Base of a water cannon's slewing joint, 120 a year. It joins a valve below to a turning spindle above and carries water at 10 bar, tested at 15. Heights are from its top face.

- **Below, at -27 mm:** DN65 PN16 valve, four M16 screws on a 145 mm circle, bore 65 mm.
- **Spindle:** its 75.75 mm nose reaches down to -14.7 mm, with an O-ring at -11.3 mm. Above it turns a 91.7 mm nut, from -3 to 4.5 mm, with a guard O-ring at 0.5 mm.
- **Bearing case:** sits on the top face, bore 100 mm. The outer bearing ring in it, 100 mm outside, must be supported at +6 mm. Four M6 studs hold the case, at 67 mm radius and ±70° and ±160°.

Jet and water together pull up to 3 kN on a stud. Leakage past the first O-ring must escape before the guard ring. A G1/4 valve must empty the water left above the main valve.

Everything but the ports and screw holes is round and shares one axis, so I turn it from a 6061-T6 billet, 185 mm across. Hard anodising gives the seal bores a surface that water and a turning O-ring don't soon wear.

From below, the 67 mm waterway opens to 76 mm at -15.5 mm for the pressure seal, then to 92 mm at -7.5 mm for the nut and its guard ring. On top a pilot of 99.92 mm rises 6 mm. It centres the case and its end supports the outer bearing ring, so one turned step does both.

The studs' threads are 11 mm deep, nearly two diameters, because 3 kN pulls on aluminium. The valve's screws have plain 18 mm holes.

A 5 mm weep hole leaves the nut's room at -4.5 mm, between the two seals. Opposite it, the G1/4 port meets the waterway at -17 mm, just under the pressure seal. About 0.1 L below the port stays on the valve's disc.

The part in build123d (millimetres):

```python
"""Monitor flange. DN65 PN16 below, the slew swivel's socket above, and a G1/4 port for the monitor's drain."""

import math
from build123d import *

G14 = (13.157, 1.337)
FLANGE_D, FLANGE_PCR, FLANGE_TURN = 185, 72.5, 45  # DN65 PN16 flange
FLANGE_T = 27
NECK_BORE = 67
CASE_PCR = 67
COARSE = {3: 0.5, 4: 0.7, 5: 0.8, 6: 1, 8: 1.25, 10: 1.5, 12: 1.75, 16: 2, 20: 2.5}
UNDER = (Align.CENTER, Align.CENTER, Align.MAX)


def polar(r, angle):
    return r * math.cos(math.radians(angle)), r * math.sin(math.radians(angle))


def ring_of(r, count, start=0):
    return [polar(r, start + 360 * k / count) for k in range(count)]


def half(*corners):
    """The half section of a turned piece, on XZ, from corners (diameter, z) or (diameter, z, chamfer)."""
    points, broken = [Vector(c[0] / 2, 0, c[1]) for c in corners], []
    for k, (p, corner) in enumerate(zip(points, corners)):
        sides = (points[k - 1], points[(k + 1) % len(points)])
        broken += [p + (q - p).normalized() * corner[2] for q in sides] if corner[2:] else [p]
    return Face(Wire.make_polygon(broken))


def holes(places, d, depth=None):
    """Holes along -z of each place: right through, or to a depth."""
    with Locations(*places):
        if depth:
            Cylinder(d / 2, depth, align=UNDER, mode=Mode.SUBTRACT)
        else:
            Hole(d / 2)


def tapped(places, d, depth):
    """Blind coarse threads, drilled three pitches deeper."""
    holes(places, d, depth)
    holes(places, round(d - COARSE[d], 1), depth + 3 * COARSE[d])


def on_top(points, z):
    return [Pos(x, y, z) for x, y in points]


def facing(point, way, x=None):
    """A place whose z points the given way."""
    return Plane(origin=point, x_dir=x, z_dir=way).location


FLANGE_BOLTS = ring_of(FLANGE_PCR, 4, FLANGE_TURN)
CASE_SCREWS = [polar(CASE_PCR, angle) for angle in (70, 160, -160, -70)]
STUD_SEAT = 11
SWIVEL_BEARING = 6
SEAL_BORE, SEAL_SPAN = 76, (-15.5, -7.5)
NUT_ROOM = 92
WEEP_Z = -4.5
WEEP_D = 5
DRAIN_PORT = facing((-FLANGE_D / 2, 0, SEAL_SPAN[0] - 1.5), (-1, 0, 0))


def socket_bore(stock=0):
    """Corners of a socket's inside: the pilot, the room for the nut, the pressure seal's bore."""
    (floor, mouth), d = SEAL_SPAN, SEAL_BORE - 2 * stock
    return [(99.92, 0), (99.92, SWIVEL_BEARING, 0.8), (NUT_ROOM, SWIVEL_BEARING, 1), (NUT_ROOM, mouth), (d, mouth, 1.2 + stock), (d, floor), (NECK_BORE, floor)]


def weep_hole(r):
    return facing((r, 0, WEEP_Z), (1, 0, 0))


with BuildPart() as flange:
    revolve(half((NECK_BORE, -FLANGE_T, 0.5), (FLANGE_D, -FLANGE_T, 1), (FLANGE_D, 0, 1), *socket_bore()), Axis.Z)
    holes(on_top(FLANGE_BOLTS, 0), 18)
    tapped(on_top(CASE_SCREWS, 0), 6, STUD_SEAT)
    holes([weep_hole(FLANGE_D / 2)], WEEP_D, FLANGE_D / 2)
    holes([DRAIN_PORT], G14[0], 13)
    with Locations(DRAIN_PORT * Pos(0, 0, -20.5)):
        CounterSinkHole(WEEP_D / 2, 11.8 / 2, 45, counter_sink_angle=118)

result = flange.part
```
